Two plug-in power supplies, each 73.5 mm wide, 40 mm high and about 1 kg, sit one above the other in a steel cage, and this piece carries the upper one. Heights are from the lower supply's underside; the upper one starts at 41.6 mm. The cage's 1 mm walls are 74.4 mm apart inside. The left wall has two slits, 10.2 x 1.2 mm, 40 and 130 mm in from the mouth. The right wall has a slit 1.2 mm high that runs 168.1 mm in from the mouth. All slits are centred 41 mm up. Later a rear panel covers the right slit's outer side at the mouth, 75.4 mm from the left wall's inner face. Fans shake the cage, and the piece must not rattle. 20,000 a year.

Only 1.6 mm is free between the supplies, so the shelf is a flat 1 mm sheet of galvanised steel with no folded edge. It leaves 0.5 mm above the lower supply and 0.1 mm below the upper one. Flat is enough: 10 N over the 74.4 mm span gives 93 Nmm, and 168 mm of sheet has 28 mm³, so the stress is about 3 MPa.

It slides in sideways through the long slit. Two 10 mm tabs pass through the left wall and their ends are spread by staking, with heads only 0.35 mm high. The right edge lies in the slit and needs no fastener.

The sheet is 75.8 mm wide, 0.4 mm more than the room up to the rear panel. The panel nips it, and that stops it buzzing. A folded cage varies by about 0.2 mm either way and the sheet by 0.1 mm, so with only 0.1 mm to spare some sheets would end up to 0.2 mm short of the panel, and their right edge could rattle in the slit. With 0.4 mm the nip is 0.1 to 0.7 mm, and the cage's walls spring to take it. The extra is on the right edge, so the tabs still fit the left wall. It runs right to the mouth, so a supply is guided from its first millimetre. Fingers that hold a supply from below run into its edge there, and left square from the press it could cut them, so that edge is broken by 0.2 mm on both faces.

The model, in CadQuery:

```python
"""Supply shelf.

Drawn in the server's own axes: the lower supply's underside is at z = 1.1,
the cage's mouth at y = 810 and the left wall's inner face at x = -219.6.
"""

import cadquery as cq

T = 1
DEPTH = 810
STAKE_HEAD = 0.35
PSU_X = -182.4
CAGE_X = (PSU_X - 37.2, PSU_X + 37.2)
CAGE_TABS = (680, 770)
SHELF_Y = (642, DEPTH)
SHELF_Z = 42.1
SHELF_NIP = (0.05, 0.35)  # past the faces of the left wall and the rear panel
BREAK = 0.2  # chamfer on the cut edge that hands meet


def stakes(face, size, at, staked):
    """The ends of tabs: spread to twice their thickness, or standing out as they are stamped."""
    width, thickness = size
    length = STAKE_HEAD * (1 if staked else 2)
    return (
        cq.Workplane("XY", origin=(face - length, 0, SHELF_Z))
        .pushPoints(at)
        .box(length, width, thickness * (2 if staked else 1), centered=(False, True, True))
    )


staked = True

outside = CAGE_X[0] - T
tab_points = [(0, y) for y in CAGE_TABS]

# 0.4 mm wider than the nominal room between the left wall and the rear panel, which nips it
shelf = cq.Workplane("XY", origin=(CAGE_X[0] - SHELF_NIP[0], SHELF_Y[0], SHELF_Z)).box(
    CAGE_X[1] - CAGE_X[0] + T + sum(SHELF_NIP),
    SHELF_Y[1] - SHELF_Y[0],
    T,
    centered=(False, False, True),
)
shelf = shelf.faces(">Y").edges("|X").chamfer(BREAK)  # the edge at the mouth, on both faces
tabs = (
    cq.Workplane("XY", origin=(outside, 0, SHELF_Z))
    .pushPoints(tab_points)
    .box(T, 10, T, centered=(False, True, True))
)

result = shelf.union(tabs).union(stakes(outside, (10, T), tab_points, staked))
```
